- Left half of the fixed tail surface of a 4 kg aircraft. Datum: x out from the middle, distances ahead of the elevator's hinge line, z up from the flat underside.
- Elevator: reaches x 280, straight hinge taped along the underside, 7 mm deep at the hinge.
- Spar: carbon tube 6 × 4 mm, 25 mm ahead, z 4.5, ending at x 160.
- Centre frame: reaches x 30, from 19.5 to 90.5 ahead, up to z 7.2, and up to z 9 within 30.3 of the hinge line. This half closes over it and meets the right half at x 0. Two 8 mm bosses rise from it at x 0, 35 and 86 ahead.
- A servo arm at x 4, 55 ahead, swings fore and aft through the top.
- At least 0.02 m² ahead of the hinge.
- Load: 12 N down at x 120.
- Annual quantity 100.

Weight at the tail upsets an aircraft's balance, so this half is a hollow PA12 shell with 0.8 mm walls. The spar does the bending work: beyond the frame 12 × 90 = 1,080 N mm, or 1,080 × 3 / 51 = 63 MPa if the tube carries it alone. That is low for carbon.

The chord ahead of the hinge falls from 107 mm at the root to 16 mm at the tip on a curved leading edge, which gives about 0.023 m². The section is 15 mm thick at the root, enough to cover the frame, and ends 7 mm deep to match the elevator.

A thin web follows the spar's line out to x 240 and keeps top and bottom apart where the tube has ended. A wall closes round the frame and gives the glue its area. Holes in that wall let the loose powder out. The top is cut away for the servo arm and the two bosses.

The part in CadQuery (millimetres):

```python
"""Left tailplane."""

import math
import cadquery as cq

GLUE = 0.1  # bond line
PLAY = 0.2  # room round printed and laser-cut pieces
FIT = 0.3  # over the size of what is glued into a printed or laser-cut hole
TAILPLANE = [(0, 107), (70, 104), (140, 92), (200, 73), (250, 45), (280, 16)]  # span, chord ahead of the hinge
TAIL_HALF, TAIL_THICK, TAIL_WALL = TAILPLANE[-1][0], 15, 0.8
TAIL_SCREWS = (-86, -35)
TAIL_PLATE = (60, 60)
TAIL_PLATE_Y = -60.5
TAIL_BOSS_D = 8
TAIL_SPAR, TAIL_SPAR_Y, TAIL_SPAR_Z, TAIL_WEB_END, TAIL_FRAME_BACK = (6, 4, 320), -25, 4.5, 240, -19.5
GAP = 1
ELEVATOR = dict(chord=38, edge=1.2, wedge=8.7)
ROD_LENGTH = 55


def tan(a):
    return math.tan(math.radians(a))


def block(x, y, z):
    """A box between limits."""
    return cq.Workplane("XY", origin=(x[0], y[0], z[0])).box(x[1] - x[0], y[1] - y[0], z[1] - z[0], centered=False)


def blend(rows, at):
    """The rows' values at a place between them, on curves that never overshoot."""
    rates = [[(v - u) / (b[0] - a[0]) for u, v in zip(a, b)] for a, b in zip(rows, rows[1:])]
    slopes = [rates[0], *([2 * p * q / (p + q) if p * q > 0 else 0 for p, q in zip(a, b)] for a, b in zip(rates, rates[1:])), rates[-1]]
    k = min(max(sum(r[0] <= at for r in rows) - 1, 0), len(rows) - 2)
    h = rows[k + 1][0] - rows[k][0]
    t = (at - rows[k][0]) / h
    return [(1 + 2 * t) * (1 - t) ** 2 * a + t * (1 - t) ** 2 * h * p + t * t * (3 - 2 * t) * b + t * t * (t - 1) * h * q
            for a, b, p, q in zip(rows[k], rows[k + 1], slopes[k], slopes[k + 1])][1:]


def wedge_depth(surface, y):
    return surface["edge"] + (surface["chord"] - y) * tan(surface["wedge"])


def rounded_block(length, width, radius, y, z0, z1):
    return cq.Workplane("XY", origin=(0, y, z0)).rect(length, width).extrude(z1 - z0).edges("|Z").fillet(radius)


def tail_section(x, wall=0.0):
    """The tailplane's section inside a wall: y = 0 on the hinge line, the flat underside on z = 0."""
    rows = [(-s, c) for s, c in TAILPLANE[:0:-1]] + TAILPLANE
    chord, heel = blend(rows, x)[0], wedge_depth(ELEVATOR, 0)
    thick = heel + (TAIL_THICK - heel) * (chord - TAILPLANE[-1][1]) / (TAILPLANE[0][1] - TAILPLANE[-1][1])
    chord, heel, thick = chord - 4 * wall, heel - 2 * wall, thick - 2 * wall
    at = lambda u, z: cq.Vector(x, -GAP / 2 - wall - (chord - GAP / 2) * (1 - u), z + wall)
    nose = at(0, 0.3 * thick)
    chin = cq.Edge.makeSpline(
        [at(0.14, 0), at(0.035, 0.08 * thick), nose],
        tangents=[cq.Vector(0, -0.13 * chord, 0), cq.Vector(0, 0, 0.3 * thick)],
        parameters=[0, 1, 2],
        scale=False,
    )
    back = cq.Edge.makeSpline(
        [nose, at(0.04, 0.62 * thick), at(0.16, 0.9 * thick), at(0.38, thick), at(0.7, heel + 0.64 * (thick - heel)), at(1, heel)],
        tangents=[cq.Vector(0, 0, 0.33 * thick), cq.Vector(0, 0.3 * chord, 0.7 * (heel - thick))],
        parameters=list(range(6)),
        scale=False,
    )
    return cq.Wire.assembleEdges([cq.Edge.makeLine(at(1, 0), at(0.14, 0)), chin, back, cq.Edge.makeLine(at(1, heel), at(1, 0))])


def tail_body(wall=0.0):
    return cq.Workplane(obj=cq.Solid.makeLoft([tail_section(TAIL_HALF * k / 7, wall) for k in range(-7, 8)]))


def tail_bay(grow, z0, z1):
    """The tail frame's outline, drawn out between two heights."""
    front = TAIL_PLATE_Y - TAIL_PLATE[1] / 2
    return rounded_block(TAIL_PLATE[0] + 2 * grow, TAIL_FRAME_BACK - front + 2 * grow, 4 + grow, (front + TAIL_FRAME_BACK) / 2, z0, z1)


edge, reach = TAIL_PLATE[0] / 2, TAIL_SPAR[2] / 2
spar = cq.Workplane("YZ", origin=(0, TAIL_SPAR_Y, TAIL_SPAR_Z))

ribs = (
    tail_bay(GLUE + 1, -1, 20)
    .union(block((edge, TAIL_WEB_END), (TAIL_SPAR_Y - TAIL_WALL / 2, TAIL_SPAR_Y + TAIL_WALL / 2), (-1, 20)))
    .union(spar.circle((TAIL_SPAR[0] + 2) / 2).extrude(reach, combine=False))
    .union(block((0, reach), (TAIL_SPAR_Y - 1.5, TAIL_SPAR_Y + 1.5), (-1, 2)))
    .cut(tail_bay(GLUE, -2, 21))
    .cut(cq.Workplane("YZ", origin=(edge - 1, 0, 6)).pushPoints([(y, 0) for y in (-75, -60, -45)]).circle(3.5).extrude(3))  # lets the powder out
)

room = tail_body(TAIL_WALL).intersect(block((-1, TAIL_HALF - 2), (-120, 1), (-1, 20))).cut(ribs)

result = (
    tail_body()
    .intersect(block((GLUE / 2, TAIL_HALF + 1), (-120, 1), (-1, 20)))
    .cut(room)
    .cut(tail_bay(GLUE, -1, 2))
    .cut(spar.circle((TAIL_SPAR[0] + FIT) / 2).extrude(reach + 3, combine=False))
    .cut(cq.Workplane("XY", origin=(0, 0, 5)).pushPoints([(0, y) for y in TAIL_SCREWS]).circle(TAIL_BOSS_D / 2 + PLAY).extrude(15))
    .cut(rounded_block(19, 24, 3, -ROD_LENGTH, 5, 20))  # the servo arm's slot
)
```
